- **Job:** people drag a pool robot in by its cable. This part grips the lead inside the chassis, so that a pull of 150 N never reaches the plug.
- **Lead:** 6 mm sheathed, three cores, running straight. It must not be cut or crushed.
- **Chassis below it:** the datum is the top of two screw bosses, 8.5 mm each side of the lead's axis, with 3.2 mm pilot holes 11 mm deep for 4 mm thread-forming screws. The lead rests on seven ribs, 5 mm apart along it, whose tops are 5.6 mm below the datum. Side walls 6.8 mm apart guide it and end at the datum.
- **Conditions:** wet, chlorinated, up to 35 °C.
- **Fitting:** from above, with a screwdriver; the grip must not depend on how hard the fitter tightens.

A smooth plate would hold the lead by friction alone. Six teeth, 5 mm apart, sit over the gaps between the chassis ribs and press the lead into a slight wave. Each needs to hold 150/6 = 25 N.

The teeth are 0.8 mm high. With the plate down on its bosses, they leave 5.6 − 0.8 = 4.8 mm for a 6 mm lead, a squeeze of one fifth. The bosses set that, not the fitter's wrist. The flanks slope 25° and the tips are about 1 mm wide, so they dent the sheath without cutting it. At 6.2 mm long they fit between the side walls.

The plate is 27 × 32 mm and 3.5 mm thick, in glass-filled polypropylene, which is stiff and indifferent to pool water. The two 4.4 mm holes clear the screws. Turned end for end, the part fits just the same, and it draws from a plain two-part mould. With teeth on one face only, it would also screw down teeth up, and then its smooth face would squeeze the lead by only 6 − 5.6 = 0.4 mm and hold it by friction alone. So the upper face has the same six teeth, 0.8 mm high, and the part grips whichever face is down.

The model, in CadQuery:

```python
"""Cable clamp. It takes a pull on the cable off the plug; the cable runs along y under z = 0"""

import cadquery as cq

DRAFT = 1  # degrees, on shells
SIDES = (-1, 1)  # right and left, or front and rear
CLEAR_D = 4.4
CLAMP_SCREW_X = 8.5
CLAMP_T = 3.5
CLAMP_TEETH, CLAMP_PITCH = 6, 5  # each holds about 35 N

outline = (
    cq.Sketch()
    .rect(2 * (CLAMP_SCREW_X + 5), CLAMP_TEETH * CLAMP_PITCH + 2)
    .vertices()
    .fillet(3)
)

clamp = (
    cq.Workplane("XY")
    .placeSketch(outline)
    .extrude(CLAMP_T, taper=DRAFT)
    .faces(">Z")
    .workplane(origin=(0, 0, 0))
    .pushPoints([(side * CLAMP_SCREW_X, 0) for side in SIDES])
    .hole(CLEAR_D)
)

for face, height in ((0, -0.8), (CLAMP_T, 0.8)):  # it grips whichever face is down
    teeth = (
        cq.Workplane("XY")
        .workplane(offset=face)
        .rarray(1, CLAMP_PITCH, 1, CLAMP_TEETH)
        .rect(6.2, 1.8)
        .extrude(height, taper=25)
    )
    clamp = clamp.union(teeth)

result = clamp
```
